A robot's power and emergency switch sits on a board deep under its back cover, and this piece brings it within a fingertip's reach; 20,000 are needed a year. Heights count from the board: the switch's case ends at 8 mm, its 3 mm square stem at 15 mm, and the cover's outer face is at 25.2 mm. From the stem's "on" position the cover's window, 15 mm wide, reaches 15.9 mm down and 4.8 mm up, the stem slides 3 mm up to "off", a finger may push with 5 N, and a fall on the back must not move the switch, which has to be found at a glance.

The stem sits near the window's upper edge. A lug straight above it would leave hardly any room for a finger at "off", so I set the lug off toward the lower end. A fingertip then has about 5.5 mm above it at "off" and 9.5 mm below it at "on".

The lug ends 0.5 mm under the cover's face: within reach, but safe in a fall. It is 2.6 mm thick and stands 8.1 mm above the knob's deck. A 5 N push bends it with 40 N mm, about 6 MPa, which ABS bears easily. Two grooves across its top give grip.

The knob is moulded in red ABS. Its square socket, 6.5 mm deep and 0.08 mm tight, is pressed onto the stem down to its floor, which leaves 0.5 mm over the switch's case. A pocket under the lug keeps the walls near 1.6 mm, against sink marks. Both open downward, so the mould needs no slides.

The part in CadQuery (millimetres):

```python
"""Switch knob."""

"""Pressed on the switch's stem down to the socket's floor; z = 0 is its underside, 8.5 above the board, and y points up the robot's back.
Its ribbed lug stands in the middle of the back cover's window: a fingertip has 5.5 above it at "off", and 9.5 below it at "on"."""

import math
import cadquery as cq

T = 1  # the sheet of the robot's frame
PLAIN_HALF = 17  # half a servo's case: from the robot's middle to the frame's inside
FRAME_IN = PLAIN_HALF
FRAME_OUT = FRAME_IN + T
WALL = 1.6
BACK_DEPTH = 48
LEAD_IN = 0.3
PANEL_H = 0.8
BOARD_T = 1.6
STANDOFF = 4
BOARD_Z = FRAME_OUT + STANDOFF
BOARD_FACE = BOARD_Z + BOARD_T
STEM = 3
STEM_TOP = 15
KNOB_W, KNOB_ENDS, KNOB_SOCKET, KNOB_GRIP = 6.4, (-6.7, 3.2), 6.5, 0.08  # the knob's ends from the stem; its socket is that much tight
LUG_T = 2.6  # the finger lug, at the knob's lower end
KNOB_TOP = BACK_DEPTH + PANEL_H - 0.5  # a fingertip reaches it in the window, and a fall on the back does not


def drafted(x0, x1, y0, y1, height, draft):
    """A block on z = 0 that narrows by its draft towards its top."""
    return (
        cq.Workplane("XY", origin=((x0 + x1) / 2, (y0 + y1) / 2, 0))
        .rect(x1 - x0, y1 - y0)
        .extrude(height, taper=draft)
    )


low, high = KNOB_ENDS
top, deck, side = KNOB_TOP - BOARD_FACE - STEM_TOP + KNOB_SOCKET, KNOB_SOCKET + WALL, (STEM - KNOB_GRIP) / 2
front = low + top * math.tan(math.radians(1))
back = front + LUG_T

above_deck = (
    cq.Workplane("YZ")
    .polyline([(back, top), (back + 0.2, deck + 1), (back + 1.2, deck), (high, deck), (high, top)])
    .close()
    .extrude(KNOB_W, both=True)
)
socket = cq.Workplane("XY").rect(2 * side, 2 * side).extrude(KNOB_SOCKET)
mouth = side + LEAD_IN

knob = (
    drafted(-KNOB_W / 2, KNOB_W / 2, low, high, top, 1)
    .cut(above_deck)
    .cut(socket)
    .cut(drafted(-mouth, mouth, -mouth, mouth, LEAD_IN, 45))
    .cut(drafted(WALL - KNOB_W / 2, KNOB_W / 2 - WALL, low + WALL, -side - WALL, KNOB_SOCKET, 1))  # cored out under the lug
)
grooves = (
    cq.Workplane("XY", origin=(0, front + LUG_T / 2, top))
    .rarray(1, 1, 1, 2)
    .box(2 * KNOB_W, 0.4, 0.5)
)
knob = knob.cut(grooves)

result = knob
```
